The left shoulder of a humanoid robot is covered by a front and a rear half that move with the arm, and this is the front one, 100 a year, which will be knocked and leaned on indoors. From the shoulder's centre (X forward along the roll axis, Y outward, Z up the arm), the halves meet at X 0 and are drawn together at Y 48, Z 22; the arm's bracket is 34 mm wide with its front at X 46 and an M3 thread at Y 10, Z −76, and has a base of 24 mm radius from Z −95 to −82; the upper arm's cover, 104 by 102 mm, begins at Z −95.5. Inside, a drive cover of 44.5 mm radius about X reaches forward to X 35, and the 40 mm radius ring that joins it to the body swings, as the arm sees it, from straight up, round the inward side, to 43° below level.

The cap has to wrap round a drive and still let the shoulder's ring swing through 135°. That leaves a hooked shell. It is open at the seam and has no undercuts along X, so a mould could draw it that way, but the robot's four shoulder caps all differ, and each would need a mould of its own for 100 a year. So it is sintered from PA12 and painted, with a 2.4 mm wall.

The slot for the ring is cut 45 mm in radius at its lower end and 42.5 at its upper end, and reaches X 42 between them, so the 40 mm ring passes with at least 2 mm to spare. Where the arm is raised furthest, the shell is also cut 1.2 mm clear of the drive's cover.

A well takes one M3 screw into the bracket. A floor 2.5 mm thick fits round the bracket's base with 0.2 mm of play and keeps the cap from turning on it. At the top, a post takes a tapping screw from the rear half, because that screw is far below and the seam would gape there. The lower edge matches the arm's cover, 1 mm above it.

CAD program (CadQuery, mm):

```python
"""Left front shoulder cap."""

import math
import cadquery as cq

SHOULDER_RISE = 28  # the pitch axis rises outward
SHOULDER_FACE = 60  # pitch drive's output face, from the shoulder's centre
SHOULDER_ROLL_X = 33
ARM_YAW_Z = -95
D68_DISC = 24  # radius of the link round the output screws
D80_PLATE = 7  # thickness of the link that it is screwed to
DRAFT = 1  # degrees, on the bosses, ribs and edges of mouldings
CLEARANCE = 3.4
COUNTERBORE = 6.2
GRIP = 3  # metal under its head
TAPPING_LENGTH = 13
TAPPING_PILOT = 2.2
FAR = 600  # beyond any piece


def polar(radius, angle):
    return radius * math.cos(math.radians(angle)), radius * math.sin(math.radians(angle))


def rise(run, angle=DRAFT):
    return run * math.tan(math.radians(angle))


def cone(place, diameter, low, high):
    """A peg along X that widens with the draft."""
    x, y, z = place
    return cq.Workplane(obj=cq.Solid.makeCone(diameter / 2, diameter / 2 + rise(high - low), high - low, cq.Vector(x + low, y, z), cq.Vector(1, 0, 0)))


def section(z, x0, x1, y0, y1, fullness):
    """An outline across Z. Fullness 2 is an ellipse and 6 nearly square."""
    points = []
    for k in range(24):
        u, v = polar(1, 195 + 15 * k)
        r = (abs(u) ** fullness + abs(v) ** fullness) ** (-1 / fullness)
        points.append(cq.Vector(x0 + (x1 - x0) / 2 * (1 + r * u), y0 + (y1 - y0) / 2 * (1 + r * v), z))
    return cq.Wire.assembleEdges([cq.Edge.makeSpline(points, periodic=True, parameters=list(range(25)))])


def closing(row, depth):
    """Rows that round the top off over a depth, from the top down."""
    z, x0, x1, y0, y1, fullness = row
    rows = []
    for f in (0.15, 0.35, 0.55, 0.72, 0.86, 0.96, 1):
        d = (1 - f) * depth
        rows.append((z - depth * (1 - math.sqrt(1 - f * f)), x0 + d, x1 - d, y0 + d, y1 - d, fullness))
    return rows


def graded(rows, count):
    """Rows at steps that shorten toward the ends, on curves that pass through the given ones and never overshoot them."""
    steps = [math.hypot(b[0] - a[0], max(abs(v - u) for u, v in zip(a[1:5], b[1:5]))) for a, b in zip(rows, rows[1:])]
    rates = [[(v - u) / h for u, v in zip(a, b)] for a, b, h in zip(rows, rows[1:], steps)]
    slopes = [rates[0], *([2 * p * q / (p + q) if p * q > 0 else 0 for p, q in zip(a, b)] for a, b in zip(rates, rates[1:])), rates[-1]]
    out = []
    for i in range(count):
        f = i / (count - 1)
        s, k = (f - 0.11 * math.sin(2 * math.pi * f)) * sum(steps), 0
        while k < len(steps) - 1 and s > steps[k]:
            s, k = s - steps[k], k + 1
        t, h = s / steps[k], steps[k]
        out.append([(1 - t) ** 2 * ((1 + 2 * t) * a + t * h * p) + t * t * ((3 - 2 * t) * b + (t - 1) * h * q) for a, b, p, q in zip(rows[k], rows[k + 1], slopes[k], slopes[k + 1])])
    return out


SHOULDER_RING = 40
ARM_HALF = 17  # of the arm's flat members
ARM_BASE = 13
BRACKET_FRONT = SHOULDER_ROLL_X + ARM_BASE
CAP_FIXING = (BRACKET_FRONT, 10, -76)
WALL = 2.4
SEAM = 0.6
BOSS = 9.4
POST = 7.6
# rows (z, back, front, right, left, fullness), from the bottom up
SHOULDER_SKIN = (
    (-94.5, -52, 52, -51, 51, 2.2),
    (-60, -56, 54, -52, 54, 2.4),
    (-20, -60, 56, -52, 57, 2.8),
    (56, -59, 55, -50, 57, 2.8),
)
SHOULDER_TOP = 36  # depth of its rounded edge


def body(wall=0):
    """The solid of the skin; with a wall, the room inside it, which runs past the open end."""
    rows = []
    for k, row in enumerate(SHOULDER_SKIN):
        a, b = SHOULDER_SKIN[max(k - 1, 0)], SHOULDER_SKIN[min(k + 1, len(SHOULDER_SKIN) - 1)]
        sides = [row[i] + wall * math.hypot(1, (b[i] - a[i]) / (b[0] - a[0])) * (1 if i % 2 else -1) for i in range(1, 5)]
        rows.append((row[0], *sides, row[5]))
    bottom, *middle, top = rows
    if wall:
        bottom = (bottom[0] - 0.5, *bottom[1:])
    top = (top[0] - 1.6 * wall, *top[1:])
    rows = [bottom, *middle, *reversed(closing(top, SHOULDER_TOP - wall))]
    return cq.Workplane(obj=cq.Solid.makeLoft([section(*row) for row in graded(rows, 14)]))


BARREL = 44.5
CAP_SEAM_SCREW = (0, 48, 22)  # draws the top of a shoulder cap together
SHOULDER_ROLL_RANGE = (-15, 120)  # the drive's; inward the arm meets the trunk first


def barrel_body(wall):
    """The front half of the barrel."""
    edge = D80_PLATE - SHOULDER_FACE + 0.5
    radius, side = BARREL - wall, 36 - wall
    touch = math.degrees(math.atan2(side, -70) - math.acos(radius / math.hypot(70, side)))
    u, v = polar(radius, touch)
    limits = (
        cq.Workplane("XY")
        .polyline([
            (0, edge - wall),
            (SHOULDER_RING - 0.5 - 1.5 * wall, edge - wall),
            (52 - wall, -38),
            (60 - wall, -20),
            (60 - wall, 50),
            (0, 50),
        ])
        .close()
        .revolve(360, (0, 0), (0, 1))
    )
    return (
        cq.Workplane("YZ")
        .moveTo(-70, -side)
        .lineTo(u, -v)
        .threePointArc((radius, 0), (u, v))
        .lineTo(-70, side)
        .close()
        .extrude(SHOULDER_ROLL_X + 2 - 1.5 * wall)
        .intersect(limits)
    )


down = [-90 - (90 - SHOULDER_RISE) - roll for roll in SHOULDER_ROLL_RANGE]  # the ring's way, as the arm sees it
inside = body(WALL / 2)
cap = body().cut(body(WALL))

# saddle round the bracket's base
saddle = cq.Workplane("XY").box(FAR, 44, 2.5, centered=(False, True, False)).translate((0, 0, ARM_YAW_Z + 2))
cap = cap.union(saddle.intersect(inside))
bracket = (
    cq.Workplane("XY", origin=(0, 0, ARM_YAW_Z))
    .circle(D68_DISC + 0.2)
    .extrude(ARM_BASE)
    .union(
        cq.Workplane("XY")
        .box(BRACKET_FRONT + 0.2, 2 * (ARM_HALF + 0.2), ARM_BASE, centered=(False, True, False))
        .translate((0, 0, ARM_YAW_Z))
    )
    .edges("|Z")
    .edges("<X")
    .fillet(5.5)
)
cap = cap.cut(bracket)

# keeps what lies in front of the seam
front = cq.Workplane("XY").box(FAR, 2 * FAR, 2 * FAR, centered=(False, True, True)).translate((SEAM / 2, 0, 0))
cap = cap.intersect(front)

# room for the shoulder's ring and barrel
sweep = (
    cq.Workplane("YZ")
    .polyline([(0, 0), *(polar(150, down[1] + (down[0] - down[1]) * k / 4) for k in range(5))])
    .close()
    .extrude(42)
)
cap = cap.cut(sweep)
for angle, radius in zip(down, (45, 42.5)):
    plane = cq.Plane(origin=(0, 0, 0), xDir=(1, 0, 0), normal=(0, *polar(1, angle)))
    cap = cap.cut(cq.Workplane(plane).circle(radius).extrude(150))
cap = cap.cut(barrel_body(-1.2).rotate((0, 0, 0), (1, 0, 0), down[1] - 180))

# for an M3 screw from outside into the frame
cap = (
    cap.union(cone(CAP_FIXING, BOSS, 0, 160).intersect(inside))
    .cut(cq.Workplane("YZ", origin=CAP_FIXING).circle(CLEARANCE / 2).extrude(GRIP))
    .cut(cone(CAP_FIXING, COUNTERBORE, GRIP, 160))
)

# for a tapping screw that comes through the rear half
cap = (
    cap.union(cone(CAP_SEAM_SCREW, POST, 0, 160).intersect(inside))
    .cut(cq.Workplane("YZ", origin=CAP_SEAM_SCREW).circle(TAPPING_PILOT / 2).extrude(TAPPING_LENGTH - 2))
)

result = cap
```
